Two hoses from a lifter's suction cups have to join into one line to the filter. This part joins them, inside the control box.

Datum: on the box floor, midway between the two hoses; x across, z up.
- The hoses come straight down at x = ±12, y = 0, each into a G1/4 fitting with an 8 mm thread and a 17 mm hexagon.
- The filter line arrives along x from the left at z = 25, with the same fitting.
- The hoses begin to bend at z = 60 and the upright fittings stand 18 mm high, so their seats may lie no higher than z = 42.
- A circuit board begins 24 mm in front of the hoses.
- The battery's tray begins 16 mm behind them.
- Two M5 screws come up through the floor at x = -21 and x = 11 and reach 6.5 mm into the part.
- It works at -72 kPa and may not leak. Damp air passes through.
- One per lifter, 300 a year.

Three threaded ports and one passage fit in a solid block, with no joint to leak but those of the three fittings, whose parallel threads are made up with sealant. It is 6061 flat bar, which stands damp air, sawn to 60 mm and then drilled and tapped from three sides. A casting would still need all the threads cut.

The passage is 6 mm in diameter and lies at z = 25, in line with the filter. It enters from the left end and stops 10 mm short of the right, so no plug is needed. The top ports go 15 mm down to meet it, which sets the height at 40 mm.

They are 24 mm apart. A 17 mm hexagon is 19.6 mm over its corners, so the fittings clear each other by 4.4 mm. At 25 mm wide, the block leaves 5.9 mm beside each thread.

The screw holes are blind and 12 mm deep. The right one ends 10 mm below the passage, the left one 7.1 mm below the wider bore of the end port.

The model, in CadQuery:

```python
"""Manifold. One gallery: the filter at its -x end, the two feeds on top.

x = 0 is the middle of the block, 5 mm to the left of the midpoint between the hoses; z = 0 is the box floor.
"""

import cadquery as cq

TUBE = 50
FRAME_Z = 65  # height of the middle of the lifter's frame tubes above the glass
SHEET = 1.5
BOX_Z = FRAME_Z - TUBE / 2 - SHEET
FLOOR_Z = BOX_Z + SHEET
G14 = 13.16
G14_CORE = 11.8
G14_TAP = 11
PORT_DEPTH = 14
LINE_H = FRAME_Z - FLOOR_Z  # height of the passage and the filter line above the box floor
MANIFOLD = (60, 25, 40)
MANIFOLD_PORTS, MANIFOLD_SCREWS, GALLERY_D = (-7, 17), (-16, 16), 6
M5_CORE = 4.2
M5_TAP_DEPTH = 9
M5_CORE_DEPTH = 12
GALLERY_END = 20

length, width, height = MANIFOLD
manifold = (
    cq.Workplane("XY")
    .box(length, width, height, centered=(True, True, False))
    .faces("<X")
    .workplane(origin=(0, 0, LINE_H))
    .cboreHole(G14_CORE, G14, G14_TAP, PORT_DEPTH)
    .faces("<X")
    .workplane(origin=(0, 0, LINE_H))
    .hole(GALLERY_D, length / 2 + GALLERY_END)
    .faces(">Z")
    .workplane(origin=(0, 0, 0))
    .pushPoints([(x, 0) for x in MANIFOLD_PORTS])
    .cboreHole(G14_CORE, G14, G14_TAP, height - LINE_H)
    .faces("<Z")
    .workplane(origin=(0, 0, 0))
    .pushPoints([(x, 0) for x in MANIFOLD_SCREWS])
    .cboreHole(M5_CORE, 5, M5_TAP_DEPTH, M5_CORE_DEPTH)
)

result = manifold
```
